- Closes the end of a porcelain bushing on an oil transformer, round the brass stem in its middle. One sits on the outer end and one on the end in the oil.
- Datum: the stem's axis and the porcelain's end face.
- Stem: 12 mm, plain at the seal. Porcelain: bore 14 mm, end face flat to 54 mm across outside and 50 mm in the oil.
- The outer end holds an O-ring, 12 mm bore and 4 mm cord, in the corner between stem and porcelain. It must keep in oil at 0.3 bar.
- An M12 nut, 18 mm across flats, presses the cap down with up to 5 kN.
- Rain and frost outside, −40 °C; hot oil inside. 1200 a year.

A fine groove is hard to hold in fired porcelain, so the cap has to shape the seal's room. I turn it from brass C360 bar, with a 45° cone in its underside. Stem, end face and cone form a triangle with 5.8 mm legs. The largest circle in it is 3.4 mm, so a 4 mm cord is squeezed by 15%.

The cap lands flat on the porcelain, and that stop fixes the squeeze however hard the nut is turned. The landing runs from 23.6 to 48 mm in diameter and stays inside the flat of both ends. Its pressure is 5000 / 1372 mm² = 3.6 MPa, which is gentle on porcelain.

Thickness is 8 mm. At the nut's edge 5.2 mm of brass is left over the cone, and the shear there is 5000 / 294 = 17 MPa.

The bore is 12.5 mm. The end in the oil takes the same cap without a ring.

The model, in CadQuery:

```python
"""HV cap."""

import cadquery as cq

PLAY = 0.5
CAP_T = 8
CAP_D = 48
SEAL_SEAT = 5.8

d = 12

bore = (d + PLAY) / 2
result = (
    cq.Workplane("XZ")
    .polyline([
        (bore, SEAL_SEAT - PLAY / 2),
        (d / 2 + SEAL_SEAT, 0),
        (CAP_D / 2, 0),
        (CAP_D / 2, CAP_T),
        (bore, CAP_T),
    ])
    .close()
    .revolve(360, (0, 0), (0, 1))
    .faces(">Z")
    .edges(cq.selectors.RadiusNthSelector(-1))
    .fillet(4)
)
```
